Between the base and the body of our robot runs an open gap, 27 mm high, for two safety scanners. One can look straight through the middle of it, and I'd like that closed to view and stray light.

The floor of the gap is a 2 mm aluminium lid with two M4 nuts, 340 mm apart. Take the point midway between them as datum, x along their line, y rearward. The ceiling is a flat deck. The scanners stand at (30, −214) and (30, 246), and sweep a plane 15.5 mm above the lid. Each is blind only in a right-angled sector that faces the other one. Whatever you put there must stay inside both sectors wherever it reaches the plane. No load but a cleaning hand. It shouldn't reflect. 300 a year.

The scanners set the place. Halfway between them, at y 16, both blind sectors are 230 mm wide to each side of x 30, so a wall there may run from x −200 to 260. Nearer to either scanner it would have to be shorter.

I bend a simple angle from 2 mm 5052, laser-cut and powder coated black against reflections. It is 390 mm long and centred on the nuts. Its ends at ±195 mm stay inside the sectors, by about 3 mm at the tighter end.

The wall is 26 mm high and stops 1 mm under the deck, so it closes the view without touching. The foot reaches 26 mm forward, past the nuts. At its end at x −195 it leaves the sector of the front scanner, but it is only 2 mm high and lies far below the scanning plane. Two 4.5 mm holes take the screws.

The part in FreeCAD (millimetres):

```python
"""Gap baffle. The origin lies on the lid's top, 16 mm behind the point midway between the nuts."""

import math

import FreeCAD as App
import Part
from FreeCAD import Vector


def grid(xs, ys):
    return [(x, y) for x in xs for y in ys]


WALL = 3
ALU = 2
CLEAR = {2: 2.4, 3: 3.4, 4: 4.5, 5: 5.5, 6: 6.6, 8: 9}  # ISO 273 medium
SKIRT_TOP = 270
RIM_Z = SKIRT_TOP - WALL
BAND_LOW = 293
LID_Z = RIM_Z - 1 - ALU
SLEEVE_L = BAND_LOW - LID_Z - ALU
BAFFLE_W = 390
BAFFLE_SCREWS = grid((-170, 170), (-16,))


def bent(depth, height, t, width):
    """A strip bent up at the origin, centred on the YZ plane. The metal lies behind and above the origin."""
    radius = t
    bend = radius + t  # the bend's axis lies this far from both outer faces

    def at(y, z):
        return Vector(-width / 2, y, z)

    def arc(r):
        s = r * math.sqrt(0.5)
        return Part.Arc(at(-bend, bend - r), at(-bend + s, bend - s), at(-bend + r, bend)).toShape()

    section = Part.Wire([
        Part.makeLine(at(-depth, 0), at(-bend, 0)),
        arc(radius + t),
        Part.makeLine(at(0, bend), at(0, height)),
        Part.makeLine(at(0, height), at(-t, height)),
        Part.makeLine(at(-t, height), at(-t, bend)),
        arc(radius),
        Part.makeLine(at(-bend, t), at(-depth, t)),
        Part.makeLine(at(-depth, t), at(-depth, 0)),
    ])
    return Part.Face(section).extrude(Vector(width, 0, 0))


baffle = bent(26, SLEEVE_L - 1, ALU, BAFFLE_W)
for x, y in BAFFLE_SCREWS:
    baffle = baffle.cut(Part.makeCylinder(CLEAR[4] / 2, ALU + 2, Vector(x, y, -1)))

result = baffle
Part.show(result)
```
